Inside an inductive roughness probe, a small ferrite core must stand on the tail of a see-saw arm and be set up or down by hundredths of a millimetre until two 20 kHz coils balance. Design the piece that carries and adjusts it, 1,000 a year. Taking the tail's underside as datum, the tail is 1.6 mm thick with an M1.6 × 0.35 thread through it; the core, 2.1 mm across and 2.4 mm long with a 0.5 mm bore, starts 3.78 mm up and moves in a coil bore of 2.6 mm that begins 2.4 mm up. The piece goes in from above but is adjusted from below, where a cover later passes 0.9 mm under the tail; it carries only the core's 0.04 g and swings down 0.17 mm with the arm, whose response suffers from every milligram.

A screw gives the fine setting: at 0.35 mm a turn, 10 degrees moves the core 0.01 mm. I turn it in one piece from aluminium, which is light and non-magnetic. Steel would weigh nearly three times its 5.3 mm³ × 2.8 mg = 15 mg, and a magnetic stem would act as more core in the lower coil and upset the balance.

The M1.6 thread is 2.2 mm long, 0.6 mm more than the tail, so the stem can be lowered with the tail's thread still full. A 0.2 mm chamfer at its lower end starts it from above.

Above the thread the stem is 1 mm thick, which puts less metal in the coil. It ends in a shoulder at 3.78 mm that sets the core's height. A 0.45 mm pin, 1.2 mm long, enters half the core's length and leaves 0.05 mm for adhesive.

With so little room below, the drive is a hexagon socket in the end and not a head. It is 0.7 mm across flats and 0.8 mm deep, with a round relief beyond for the broach. A 0.9 mm hexagon would leave under 0.1 mm of wall at the thread's root.

The part in OpenSCAD (millimetres):

```openscad
// Core stem. Screwed up or down in the rocker's tail, with a key from below, it sets the electrical zero.

$fn = 96;
eps = 0.01;

BOND = 0.05;
M16 = 1.6;
STYLUS_X = 4.3;
PROUD = 0.2;
BLOCK_END = 37.2;
NECK_L = 1.8;
PIVOT_X = BLOCK_END + NECK_L / 2;
COIL_X = 51.5;
LEDGE_Z = -1.2;
BOBBIN_WALL = 0.6;
BASE_T = 1;
WINDING_H = 1.2;
CORE_BORE = 0.5;
CORE_L = 2.4;
YOKE_H = 2 * WINDING_H + BOBBIN_WALL;
LEVER = (COIL_X - PIVOT_X) / (PIVOT_X - STYLUS_X);
CORE_Z = LEDGE_Z + BASE_T + (YOKE_H - CORE_L) / 2 + PROUD * LEVER;  // at rest 0.08 mm above the coils' middle, which the core passes as the arm swings down
TAIL_BOTTOM = -3.6;
STEM_D = 1;
STEM_THREAD_L = 2.2;
STEM_PIN_L = 1.2;
STEM_KEY_AF = 0.7;
STEM_KEY_DEPTH = 0.8;
STEM_L = CORE_Z - TAIL_BOTTOM;

// thread, stem and pin, turned in one piece
module body() {
    pin_r = (CORE_BORE - BOND) / 2;
    rotate_extrude()
        polygon([
            [0, 0],
            [M16 / 2 - M16 / 8, 0],
            [M16 / 2, M16 / 8],
            [M16 / 2, STEM_THREAD_L],
            [STEM_D / 2, STEM_THREAD_L],
            [STEM_D / 2, STEM_L],
            [pin_r, STEM_L],
            [pin_r, STEM_L + STEM_PIN_L],
            [0, STEM_L + STEM_PIN_L]
        ]);
}

// hexagon socket with its pilot hole
module key_socket() {
    translate([0, 0, -eps])
        cylinder(r = STEM_KEY_AF / 2 / cos(30), h = STEM_KEY_DEPTH + eps, $fn = 6);
    rotate(180 / $fn)
        translate([0, 0, STEM_KEY_DEPTH / 2])
            cylinder(d = STEM_KEY_AF, h = STEM_KEY_DEPTH);
}

difference() {
    body();
    key_socket();
}
```
